Two of these, one on each side of a small camera cradle, join its upright bar to the shelf under the cameras. Zero lies on the bar's inner edge at the pitch axis' height; u points outward through the bar, z up.

- Bar: u = 0 to 9, z = −36.5 to 15, with M2.5 threads at u = 4.5, z = −30 and z = 9.
- A cross post with an M2.5 thread ties the pair together at u = −62, z = −32.
- The shelf's tab, 2 mm thick, enters from u = −36 to −3. Its top is at z = −31.5.
- The camera block rests on top at z = −27.5, from u = −42 to −6.
- To balance the cameras, everything but the bar must shift 2.5 mm up or down.
- Each side carries 16 N in a hard landing, at u = −24.
- 300 a year.

All contacts lie in one plane, so the part is a flat L, laser-cut from 2 mm 5052 sheet, tumbled and anodised.

The foot is 9 mm high. Its top edge lies at z = −27.5 and is the camera block's seat. The upright is 9 mm wide, like the bar that it lies against. Corners have 3 mm radii.

Balancing needs travel at the bar only. There the two screws pass upright slots, 2.9 mm wide, with 5 mm between end centres: 2.5 mm each way. The post moves along with the cheeks, so it gets a plain 2.9 mm hole.

The shelf's tab fits a slot 33.2 × 2.2 mm. The slot's top is level with the tab's, so tab and camera block clamp the 4 mm of metal between them. Below the slot 2.8 mm remains. At the slot's end next to the bar the landing load makes 16 × 21 = 336 N mm, about 13 MPa before local bending, so 2 mm is ample.

The model, in FreeCAD:

```python
"""Cradle cheek, drawn flat: x is the brief's u + 10, y is its z + 61.5, and the sheet's thickness runs along the program's z."""

import FreeCAD as App
import Part
from FreeCAD import Vector

M25 = 2.5
CLEAR = {M25: 2.9}
SIDE_X = 10
SIDE_T = 9
CRADLE_LOW = 25
CRADLE_TOP = 76.5
CRADLE_END = -56.5
CHEEK_T, CHEEK_BAR, CHEEK_R = 2, 9, 3
CHEEK_BOLTS, CHEEK_TRIM = [(-52, 29.5), (14.5, 31.5), (14.5, 70.5)], 2.5  # the cheeks slide so far up and down the cradle side, to balance the pitch axis
SHELF_Z = 28
SHELF_TAB = (-26, 7)
SHELF_PLAY = 0.2


def rounded(points, radius, thickness):
    """A polygon with all its corners rounded."""
    corners = [Vector(x, y, 0) for x, y in points]
    plate = Part.Face(Part.makePolygon(corners + corners[:1])).extrude(Vector(0, 0, thickness))
    upright = [e for e in plate.Edges if e.BoundBox.ZLength > thickness / 2]
    return plate.makeFillet(radius, upright)


def slot(x, y, travel, width, thickness):
    """An upright slot, its end centres travel above and below its middle."""
    r = width / 2
    low, high = y - travel, y + travel
    outline = Part.Wire([
        Part.LineSegment(Vector(x + r, low, 0), Vector(x + r, high, 0)).toShape(),
        Part.Arc(Vector(x + r, high, 0), Vector(x, high + r, 0), Vector(x - r, high, 0)).toShape(),
        Part.LineSegment(Vector(x - r, high, 0), Vector(x - r, low, 0)).toShape(),
        Part.Arc(Vector(x - r, low, 0), Vector(x, low - r, 0), Vector(x + r, low, 0)).toShape(),
    ])
    return Part.Face(outline).extrude(Vector(0, 0, thickness))


right = SIDE_X + SIDE_T
cheek = rounded([(CRADLE_END, CRADLE_LOW), (right, CRADLE_LOW), (right, CRADLE_TOP), (SIDE_X, CRADLE_TOP), (SIDE_X, CRADLE_LOW + CHEEK_BAR), (CRADLE_END, CRADLE_LOW + CHEEK_BAR)], CHEEK_R, CHEEK_T)
cheek = cheek.cut(Part.makeBox(SHELF_TAB[1] - SHELF_TAB[0] + SHELF_PLAY, CHEEK_T + SHELF_PLAY, CHEEK_T, Vector(SHELF_TAB[0] - SHELF_PLAY / 2, SHELF_Z - SHELF_PLAY, 0)))
cheek = cheek.cut(Part.makeCylinder(CLEAR[M25] / 2, CHEEK_T, Vector(*CHEEK_BOLTS[0], 0)))
for x, y in CHEEK_BOLTS[1:]:
    cheek = cheek.cut(slot(x, y, CHEEK_TRIM, CLEAR[M25], CHEEK_T))

result = cheek
Part.show(result)
```
